Closing the rear of a gripper's 10 mm cylinder, this cap supports the return spring and keeps unfiltered air out of a chamber that breathes elsewhere. Forward from the 1 mm retaining ring that it rests against, an 11.0 mm recess runs 1.4 mm to the shoulder where the bore starts; the spring, 7 mm outside and 5.8 inside, needs its seat at 4.2, and the piston's 5 mm tail comes as near as 12.7. The spring pushes with up to 7.7 N, but if air is applied with the fingers removed, the cap has to stop the piston and take 35 N; an 8 x 1 O-ring is available, and 3,000 caps are wanted a year.

Every feature is round and the loads are small, so the cap is turned from 6061 bar and anodised.

A 10.9 mm flange, 1.2 thick, lies in the recess. It leaves 0.2 mm to the shoulder, so the cap can give a little while the ring is fitted; the spring then holds it against the ring.

The 9.92 mm spigot enters the bore and carries the O-ring in a groove 8.4 mm in diameter and 1.3 wide. That leaves 0.8 mm for the 1 mm cord, a squeeze of about a fifth. The spigot ends at 4.2 mm, where the spring sits.

A 5 mm post, 8 mm long, continues inside the spring with 0.4 mm around it and keeps the coils straight. Its end stays at least 0.5 mm from the piston's tail in normal use, and meets it only when the fingers are off.

The part in build123d (millimetres):

```python
"""Cap. Along z: the rear face at 0, the spring's post on top."""

from build123d import *

PISTON_STROKE = 5
BODY_L = 47.8
BORE_END = 16
RECESS_DEPTH = 2
RING_T = 1
LEAD_IN = 0.3
BUMPER_T = 1.5
PISTON_X = BORE_END + BUMPER_T
PISTON_L = 4.5
MAGNET_SEAT_L = 2.6
TAIL_D, TAIL_L = 5, 2.5
CAP_X = BODY_L - RECESS_DEPTH - RING_T
CAP_D, CAP_FLANGE, CAP_SPIGOT_D, CAP_L = 10.9, 1.2, 9.92, 4.2
CAP_GROOVE_D, CAP_GROOVE_W, CAP_GROOVE_AT = 8.4, 1.3, 2.75  # for O-ring 8 x 1
SPRING_X = PISTON_X + PISTON_L + MAGNET_SEAT_L
SPRING_L = CAP_X - CAP_L - SPRING_X
POST_CLEAR = 0.5  # the post guides the spring, and stays clear of the piston's tail when the fingers meet
POST_L = SPRING_L - TAIL_L - PISTON_STROKE - POST_CLEAR


def turned(profile):
    """The solid of revolution about z of an outline of (radius, z)."""
    with BuildPart() as piece:
        with BuildSketch(Plane.XZ):
            Polygon(*profile, align=None)
        revolve(axis=Axis.Z)
    return piece.part


flange, spigot, post = CAP_D / 2, CAP_SPIGOT_D / 2, TAIL_D / 2
blank = turned([
    (0, 0), (flange, 0), (flange, CAP_FLANGE), (spigot, CAP_FLANGE), (spigot, CAP_L - LEAD_IN), (spigot - LEAD_IN, CAP_L),
    (post, CAP_L), (post, CAP_L + POST_L - LEAD_IN), (post - LEAD_IN, CAP_L + POST_L), (0, CAP_L + POST_L)])
with BuildPart() as cap:
    add(blank)
    with BuildSketch(Plane.XY.offset(CAP_GROOVE_AT)):
        Circle(CAP_D)
        Circle(CAP_GROOVE_D / 2, mode=Mode.SUBTRACT)
    extrude(amount=CAP_GROOVE_W / 2, both=True, mode=Mode.SUBTRACT)

result = cap.part
```
